- Hollow hinge pin between a robot's wrist fork and its hand; the same piece serves both sides, and a drive shaft runs through it.
- Datum: the fork's outer seat, z outward on the hinge axis. A 0.5 mm shim lies on the seat.
- Fork: 25 mm bore; eight M4 screws on a 42 mm circle. Its inner face is at z = -7.5 on the bearing's side and at z = -11 on the reducer's.
- On one side the hand's bearing, 25 mm bore, sits at z = -21 to -14 and a 25 mm lip seal at -13.5 to -8.5. On the other a reducer's 25 mm bore must be centred; it runs from z = -11 to a floor at z = -24, which the pin must not touch.
- Drive shaft: two bearings 8 x 19 x 6 at z = -21 to -15 and -5 to 1; a seal 12 x 22 x 4 at z = 3 to 7.
- A pulley turns from z = 8 outward.
- Radial load up to 600 N, swinging ±140°.
- 800 a year.

Two sets of bearings share one axis, so what counts is that the outside runs true to the bore. I rough the journal and the bearing bore from C45 in one chucking, finish the bore after hardening, then grind the journal to 24.98 mm for the bearing and the lip seal, on a mandrel in that bore, because grinding is a second set-up.

Plain C45 is soft, about 200 HB, and the lip would wear a groove in it; a seal's track needs 45 HRC. So the band from z = -14 to -8 is induction-hardened to at least that, 0.5 mm deep after grinding. This is done between roughing and finishing, so that any warping is taken out of the bore and the journal.

The bore is 18.99 mm, a light press for the small bearings, and ends at a 17 mm shoulder. A 22 mm seat in the mouth holds the shaft's seal. The wall between bore and journal is 3 mm. With 600 N acting 10 mm from the fork the section of 1,020 mm³ sees 6 MPa, so the bearings set the sizes and not strength.

The flange is 53 mm across and 6.5 mm thick, and ends 1 mm short of the pulley. The screw heads therefore have to be sunk: 4 mm deep, which leaves 2.5 mm under them. The tip tapers to 22.5 mm, so that it opens the seal's lip and does not cut it.

The model, in OpenSCAD:

```openscad
// Pivot. Here z = 0 is its tip, which lies at z = -23 from the fork's outer seat; z points outward.

$fn = 96;
eps = 0.01;

CLEAR = 4.5;  // M4
PIVOT_BORE = 25;
PIVOT_CIRCLE = 42;
PIVOT_SCREWS = 8;
PIVOT_BEARING = [8, 19, 6];
PIVOT_SPACER = 10;
// from the fork's middle; the shoulder is the drive shaft's, where the bearings begin
PIVOT_TIP = 63;
PIVOT_SHOULDER = 65;
PIVOT_SEAT = 86;
PIVOT_END = 93;
PIVOT_SEAL = [12, 22, 4];
THIN_SHIM = 0.5;

PIVOT_LENGTH = PIVOT_END - PIVOT_TIP;
PIVOT_FLANGE = PIVOT_SEAT + THIN_SHIM - PIVOT_TIP;
SPACER_AT = PIVOT_SHOULDER + 2 * PIVOT_BEARING[2] + PIVOT_SPACER;

chamfer = 0.4;
lead = [PIVOT_BORE - 2.5, 2.2];  // diameter at the tip, length

// the journal is bedded in liquid sealant, and induction-hardened under the lip seal, from z = 9 to 15
journal_r = (PIVOT_BORE - 0.02) / 2;
flange_r = 53 / 2;

bearing_r = (PIVOT_BEARING[1] - 0.01) / 2;
bearing_end = SPACER_AT - PIVOT_TIP;
lip_r = 17 / 2;
seal_r = PIVOT_SEAL[1] / 2;
seal_start = PIVOT_LENGTH - PIVOT_SEAL[2];

head_d = 7.5;
head_depth = 4;

// Corners (radius, z) of the stepped outside, from the tip up.
outside = [
    [lead[0] / 2, 0],
    [journal_r, lead[1]],
    [journal_r, PIVOT_FLANGE],
    [flange_r - chamfer, PIVOT_FLANGE],
    [flange_r, PIVOT_FLANGE + chamfer],
    [flange_r, PIVOT_LENGTH - chamfer],
    [flange_r - chamfer, PIVOT_LENGTH]
];

// Corners (radius, z) of the stepped bore, from the outer end down.
inside = [
    [seal_r + chamfer, PIVOT_LENGTH],
    [seal_r, PIVOT_LENGTH - chamfer],
    [seal_r, seal_start],
    [lip_r + chamfer, seal_start],
    [lip_r, seal_start - chamfer],
    [lip_r, bearing_end + chamfer],
    [lip_r + chamfer, bearing_end],
    [bearing_r, bearing_end],
    [bearing_r, chamfer],
    [bearing_r + chamfer, 0]
];

// The body of the turned piece.
module spun() {
    rotate_extrude() polygon(concat(outside, inside));
}

// Counterbored screw holes through the flange.
module screw_holes() {
    for (k = [0 : PIVOT_SCREWS - 1])
        rotate([0, 0, 360 * k / PIVOT_SCREWS])
            translate([PIVOT_CIRCLE / 2, 0, 0]) {
                translate([0, 0, PIVOT_LENGTH - head_depth])
                    cylinder(d = head_d, h = head_depth + eps);
                translate([0, 0, PIVOT_FLANGE - eps])
                    cylinder(d = CLEAR, h = PIVOT_LENGTH - PIVOT_FLANGE + 2 * eps);
            }
}

difference() {
    spun();
    screw_holes();
}
```
